Each of the two forked legs under a harvester head's crossbeam needs an inner side, 80 a year. Measured back and up from the 30 mm tilt pin, a tilt cylinder hangs on a 20 mm pin at (92, 345) and pushes with 35 kN, half of it on this side; the hanging load adds 4 kN at the tilt pin. The crossbeam's front and back plates leave 116 mm between them, from 49 to 165; the front one is 10 mm thick and ends at 229. The top plate lies at 641. One leg also carries a gear motor on three M12 screws at (78, 562), (127, 562) and (109, 474). The other carries a control box on four M6 screws at (108 ± 35, 536 ± 83), two M5 cable clips at (118.5, 335) and (84.5, 180), and an M12 x 1 switch at (15, 48). The tilt cylinder's hoses cross at (138, 412). It works in mud and rain.

A flat 10 mm plate of S690QL does the whole job, and the laser cuts its outline cheaply. The small threads are drilled and tapped. Both pin holes are reamed in line after welding, because the heat would pull finished holes out of line.

The cylinder's half load presses on its hole with 17.6 kN / (20 x 10) = 88 MPa. Round the tilt pin the foot has a 35 mm radius, which leaves 20 mm of steel on each side: (17.6 + 4) kN / (2 x 20 x 10) = 54 MPa.

The neck above the foot bears far more, because it stands behind the pin and the load bends it. At its narrowest it is 58 mm wide, with its middle 67 mm behind the pin: 21,600 N x 67 mm / (10 x 58² / 6) mm³ = 258 MPa, and the plain pull adds 21,600 / (58 x 10) = 37 MPa. S355 yields at 355 MPa, so these 295 MPa would leave it a factor of only 1.2, too little for a head that jerks whole trees about. The plate is therefore S690QL, which yields at 690 MPa and leaves 2.3 at the same 10 mm. It is welded with low-hydrogen wire and limited heat, because too much heat softens it; no weld comes near the neck. The leg's outer side has the same neck and bears the other half of the load, so the same steel is asked of its designer.

The plate fills the crossbeam between its front and back plates, then tapers toward the foot, which reaches forward to the pin. Below the front plate's end it steps 10 mm forward, flush with that plate's face.

Every plate is drawn with the holes for motor and control box alike. One drawing then serves both legs, and the hole that isn't used does no harm, except the switch's. That one leaves only 4.4 mm of steel at the foot's front edge, on the side that the load pulls, so it is drilled only in the leg with the switch; `WITH_SWITCH` in the program leaves it out of the other. The leg with the switch bears the same load. Across the hole it keeps strips of 4.4 and 45 mm, with their common middle 32 mm behind the pin and a section modulus of 3,700 mm³ at the front edge: 21,600 N x 32 mm / 3,700 mm³ = 187 MPa, and the pull adds 21,600 / (50 x 10) = 43 MPa. S690QL carries these 230 MPa with a factor of 3.0; S355 would leave only 1.5.

CAD program (CadQuery, mm):

```python
"""Inner leg, of S690QL. Y points back and Z up; the tilt pin lies at y = -120, z = 0."""

import math
import cadquery as cq

CLEAR = {3: 3.4, 4: 4.5, 5: 5.5, 6: 6.6, 8: 9, 10: 11, 12: 13.5, 16: 17.5}
LUG_T, FORK_GAP = 10, 50  # the plate's thickness; the gap between a leg's two sides
PIVOT_PIN = 30
TILT_PIN = 20
TILT_Y = -120
BEAM_TOP = 662
CARRIER_SCREWS = [(-42, 562), (7, 562), (-11, 474)]
LEG_X = 224
BEAM_FRONT = -81
BEAM_BACK = 55
FACE_T = 10
TOP_T = 15
BEAM_HALF, LEG_IN = LEG_X + FORK_GAP / 2 + LUG_T, LEG_X - FORK_GAP / 2 - LUG_T
SHOULDER_X = 175
SHOULDER_DROP = 20
LEG_FOOT_R, LEG_KNEE, LEG_TAPER, SLOT_Z = 35, 85, [(-34, 62), (11, 209), (55, 436)], 239
TILT_ANCHOR = (-28, 345)
TILT_SENSOR = (-105, 48)
WITH_SWITCH = True  # False for the other leg, whose foot stays whole
LEG_CLIPS = [(10, 335), (-24, 180)]
CLIP_SCREW = 11.5
BOX_AT = (-12, 536)
BOX_SCREWS = (166, 70)


def foot_tangent(point, side):
    """Where the line from a point touches the round foot; side is 1 for the front, -1 for the back."""
    y, z = point[0] - TILT_Y, point[1]
    angle = math.atan2(z, y) + side * math.acos(LEG_FOOT_R / math.hypot(y, z))
    return (TILT_Y + LEG_FOOT_R * math.cos(angle), LEG_FOOT_R * math.sin(angle))


def shoulder(x):
    return BEAM_TOP - SHOULDER_DROP * max(x - SHOULDER_X, 0) / (BEAM_HALF - SHOULDER_X)


FACE_BACK, REAR_FRONT, FINGER_Z = BEAM_FRONT + FACE_T, BEAM_BACK - FACE_T, SLOT_Z - 10
LEG_TOP = shoulder(LEG_IN + LUG_T) - TOP_T * math.hypot(1, SHOULDER_DROP / (BEAM_HALF - SHOULDER_X))
KNEE = (BEAM_FRONT, LEG_KNEE)

BOX_HOLES = [(BOX_AT[0] + y * BOX_SCREWS[1] / 2, BOX_AT[1] + z * BOX_SCREWS[0] / 2) for z in (-1, 1) for y in (-1, 1)]
LEG_HOSE_HOLE = (18, 412)

leg = (
    cq.Workplane("YZ")
    .moveTo(*foot_tangent(LEG_TAPER[0], -1))
    .lineTo(*LEG_TAPER[0])
    .lineTo(*LEG_TAPER[1])
    .lineTo(REAR_FRONT, LEG_TAPER[2][1] - 7 * (BEAM_BACK - REAR_FRONT))
    .lineTo(REAR_FRONT, LEG_TOP)
    .lineTo(FACE_BACK, LEG_TOP)
    .lineTo(FACE_BACK, FINGER_Z)
    .lineTo(BEAM_FRONT, FINGER_Z)
    .lineTo(*KNEE)
    .lineTo(*foot_tangent(KNEE, 1))
    .threePointArc((TILT_Y, -LEG_FOOT_R), foot_tangent(LEG_TAPER[0], -1))
    .close()
    .extrude(LUG_T)
)
leg = leg.edges(cq.selectors.NearestToPointSelector((LUG_T / 2, *LEG_TAPER[0]))).fillet(60)
leg = leg.edges(cq.selectors.NearestToPointSelector((LUG_T / 2, *KNEE))).fillet(70)

leg = (
    leg.copyWorkplane(cq.Workplane("YZ", origin=(LUG_T, 0, 0)))
    .pushPoints([(TILT_Y, 0)]).hole(PIVOT_PIN)
    .pushPoints([TILT_ANCHOR]).hole(TILT_PIN)
    .pushPoints(CARRIER_SCREWS).hole(CLEAR[12])
    .pushPoints(BOX_HOLES).hole(6)
    .pushPoints([(y - CLIP_SCREW, z) for y, z in LEG_CLIPS]).hole(5)
    .pushPoints([LEG_HOSE_HOLE]).hole(38)
)
if WITH_SWITCH:
    leg = leg.pushPoints([TILT_SENSOR]).hole(12)

result = leg
```
